Pupils screw their own boards to the top of a small football robot, and this part is that top. It also carries the switch, the charging socket and the sensor's bracket.

Positions are in mm from the robot's middle, x left and y rearward:
- rests on six pillars tapped M3 at (±35, ±86) and (±45, 0), 91 above the floor;
- covers the tyres, which reach x ±74.5, y ±99 and 65 above the floor;
- rocker switch, cut-out 19.2 x 13, long side along y, at (-55.5, -20);
- charging socket, M12 thread with flats 11 apart, at (55.5, -20), which must not turn;
- sensor bracket, two M3 screws at (-10, -113.5) and (2, -113.5);
- two grommets for 9 mm holes in a 1 mm panel, at (±34, 0).

It carries 5 N of the pupils' gear, fixed with M3 screws in places they choose, and gets picked up by its edges. Yearly need: 1,000.

A flat plate with many holes and turned-down edges suits folded sheet. I take 1 mm DC01, the thickness that the grommets grip, laser-cut and powder-coated.

At 240 x 150 mm it covers the tyres with 0.5 mm to spare at each side. Eight flanges turn down all round. They are 10 mm deep at the corners and 6 mm between, with a pierced ear at two places on each side. Their lowest edge is 82 mm above the floor, 17 mm over the tyres. Round reliefs separate them at the corners, so each folds on its own.

For the pupils' boards there are 33 holes of 3.4 mm on a 22.4 x 37 mm grid, plus slots near the ends. The slots are cut 3.4 mm wide too: some 0.07 mm of powder on each edge leaves 3.26 mm, and an M3 thread measures up to 2.98 mm. Slots cut 3 mm wide would keep only 2.86 mm, 0.12 mm too little for the pupils' screws. The socket's hole is 12.3 mm with flats 11.3 mm apart, which stops the socket turning when its nut is tightened. The switch snaps into a plain rectangle.

The part in build123d (millimetres):

```python
"""Upper deck. x and y are the brief's; z = 0 is the underside of the flat top, 91 above the floor."""

import math
from collections import namedtuple
from build123d import *

SHEET = 1
BEND_R = 1
OUTER_R = BEND_R + SHEET
RELIEF_R = 0.8  # round relief where a bend ends
EDGE_R = 1
M3_HOLE = 3.4
SLOT_W = 3.4  # passes an M3 screw once powder-coated
DECK_L, DECK_W, DECK_CORNER = 240, 150, 17
FLANGE, FLANGE_LOW, FLANGE_HOLE_DROP = 10, 6, 6.5
END_PILLAR, MID_PILLAR_X = (35, 86), 45
GRID_X, GRID_Y = 22.4, 37
BOARD_HOLES = (18, 57.5)  # for the buyer's own boards
GROMMET_X = 34
GROMMET_HOLE = 9
UPPER_SLOT_AT, UPPER_SLOT_L = (34.5, 99.5), 48
FLANGE_DEEP_L, FLANGE_RAMP = 32, 3  # the deep ends of a side flange
END_DEEP_L, END_SLOT_X, END_SLOT_L = 20, 47, 14
SIDE_SLOTS, SIDE_SLOT_SHIFT = ((-7, 12), (5, 6.5), (12, 4)), 86.5  # place and length; the group stands at both ends
EAR_W = 8
PANEL_X, PANEL_Y = 55.5, -20  # the switch on the right, the socket on the left
FOOT_X = -4
FOOT_HOLE_Y, FOOT_HOLE_PITCH = -113.5, 12
SWITCH_CUT = (19.2, 13)
JACK_NECK = 12
JACK_FLATS = 11
STANDING = (Align.CENTER, Align.MIN)
SIDES = (1, -1)


def mirrored(x, y):
    """A point and its mirror images in both axes."""
    return sorted({(i * x, j * y) for i in SIDES for j in SIDES})


PILLARS = mirrored(*END_PILLAR) + mirrored(MID_PILLAR_X, 0)
FOOT_HOLES = [(FOOT_X + i * FOOT_HOLE_PITCH / 2, FOOT_HOLE_Y) for i in SIDES]
Fold = namedtuple("Fold", "at angle spans leaf folds", defaults=[()])


def hinge(x, y, turn):
    return Location((x, y, 0), (0, 0, turn))


def across(width):
    return [(-width / 2, width / 2)]


def flange(fold, sheet, radius):
    """The bend, the leaf beyond it and all that is folded from that leaf."""
    pivot = radius + sheet if fold.angle > 0 else -radius
    beyond = Pos(0, 0, pivot) * Rot(fold.angle, 0, 0) * Pos(0, 0, -pivot)
    further = [beyond * flange(child, sheet, radius) for child in fold.folds]
    with BuildPart() as bent:
        with BuildSketch(Plane.XZ) as section:
            for start, end in fold.spans:
                with Locations(((start + end) / 2, 0)):
                    Rectangle(end - start, sheet, align=STANDING)
        revolve(section.sketch, Axis((0, 0, pivot), (math.copysign(1, fold.angle), 0, 0)), abs(fold.angle))
        extrude(beyond * fold.leaf, sheet, dir=Plane(beyond).z_dir)
        for part in further:
            add(part)
    return fold.at * bent.part


def folded(base, folds, sheet=SHEET, radius=BEND_R):
    flanges = [flange(fold, sheet, radius) for fold in folds]
    with BuildPart() as piece:
        extrude(base, sheet, dir=(0, 0, 1))
        add(flanges)
    return piece.part


TOP_X, TOP_Y = DECK_W / 2 - OUTER_R, DECK_L / 2 - OUTER_R
TOP_CORNER = DECK_CORNER - OUTER_R * (2 - math.sqrt(2))
END_W = 2 * (TOP_X - TOP_CORNER - RELIEF_R)
SIDE_W = 2 * (TOP_Y - TOP_CORNER - RELIEF_R)
CORNER_W = TOP_CORNER * math.sqrt(2) - 2 * RELIEF_R
LEAF, LEAF_LOW, LEAF_HOLE = FLANGE - OUTER_R, FLANGE_LOW - OUTER_R, FLANGE_HOLE_DROP - OUTER_R


def corner_hinge(i, j):
    return hinge(i * (TOP_X - TOP_CORNER / 2), j * (TOP_Y - TOP_CORNER / 2), math.degrees(math.atan2(-i, j)))


def deck_top():
    """The flat top's outline, with the holes for the pillars and grommets and four for boards."""
    with BuildSketch() as top:
        Rectangle(2 * TOP_X, 2 * TOP_Y)
        chamfer(top.vertices(), TOP_CORNER)
        with Locations(mirrored(TOP_X - TOP_CORNER, TOP_Y)):
            Circle(RELIEF_R, mode=Mode.SUBTRACT)
        with Locations(PILLARS + mirrored(*BOARD_HOLES)):
            Circle(M3_HOLE / 2, mode=Mode.SUBTRACT)
        with Locations(mirrored(GROMMET_X, 0)):
            Circle(GROMMET_HOLE / 2, mode=Mode.SUBTRACT)
    return top.sketch


def plain_leaf(width, holes=0, pitch=0):
    with BuildSketch() as leaf:
        Rectangle(width, LEAF, align=STANDING)
        fillet(leaf.vertices().group_by(Axis.Y)[-1], EDGE_R)
        if holes:
            with Locations((0, LEAF_HOLE)), GridLocations(pitch, 0, holes, 1):
                Circle(M3_HOLE / 2, mode=Mode.SUBTRACT)
    return leaf.sketch


def stepped_leaf(width, deep, slots, ears=()):
    """A flange that is deep at both ends and low between them."""
    half, step = width / 2, width / 2 - deep
    with BuildSketch() as leaf:
        Polygon((-half, 0), (half, 0), (half, LEAF), (step, LEAF), (step - FLANGE_RAMP, LEAF_LOW), (FLANGE_RAMP - step, LEAF_LOW), (-step, LEAF), (-half, LEAF), align=None)
        for x in ears:
            near, far = EAR_W / 2 + FLANGE_RAMP, EAR_W / 2 - EDGE_R
            Polygon((x - near, LEAF_LOW), (x + near, LEAF_LOW), (x + far, LEAF), (x - far, LEAF), align=None)
        fillet(leaf.vertices().group_by(Axis.Y)[-1], EDGE_R)
        for x in ears:
            with Locations((x, LEAF_HOLE)):
                Circle(M3_HOLE / 2, mode=Mode.SUBTRACT)
        for x, length in slots:
            with Locations((x, LEAF_HOLE)):
                SlotOverall(length, SLOT_W, mode=Mode.SUBTRACT)
    return leaf.sketch


def upper_deck_sheet():
    shared = deck_top()
    with BuildSketch() as top:
        add(shared)
        with Locations(mirrored(TOP_X, TOP_Y - TOP_CORNER)):
            Circle(RELIEF_R, mode=Mode.SUBTRACT)
        grid = [(i * GRID_X, j * GRID_Y) for i in range(-3, 4) for j in range(-2, 3) if (abs(i), j) != (2, 0)]  # the pillars take two places
        with Locations(grid + FOOT_HOLES):
            Circle(M3_HOLE / 2, mode=Mode.SUBTRACT)
        with Locations(mirrored(*UPPER_SLOT_AT)):
            SlotOverall(UPPER_SLOT_L, SLOT_W, mode=Mode.SUBTRACT)
        with Locations((-PANEL_X, PANEL_Y)):
            Rectangle(*SWITCH_CUT, rotation=90, mode=Mode.SUBTRACT)  # rocker switch, 19.2 x 13 cut-out
        with BuildSketch(mode=Mode.SUBTRACT), Locations((PANEL_X, PANEL_Y)):
            Circle(JACK_NECK / 2 + 0.15)  # M12 DC socket, kept from turning by its flats
            Rectangle(2 * JACK_NECK, JACK_FLATS + 0.3, mode=Mode.INTERSECT)
    end = stepped_leaf(END_W, END_DEEP_L, [(i * END_SLOT_X, END_SLOT_L) for i in SIDES])
    folds = [Fold(hinge(0, j * TOP_Y, 90 - 90 * j), -90, across(END_W), end) for j in SIDES]
    for i in SIDES:
        slots = [(-i * (y + j * SIDE_SLOT_SHIFT), length) for y, length in SIDE_SLOTS for j in SIDES]
        folds.append(Fold(hinge(i * TOP_X, 0, -90 * i), -90, across(SIDE_W), stepped_leaf(SIDE_W, FLANGE_DEEP_L, slots, (GRID_Y, -GRID_Y))))
    folds += [Fold(corner_hinge(i, j), -90, across(CORNER_W), plain_leaf(CORNER_W)) for i, j in mirrored(1, 1)]
    return top.sketch, folds


result = folded(*upper_deck_sheet())
```
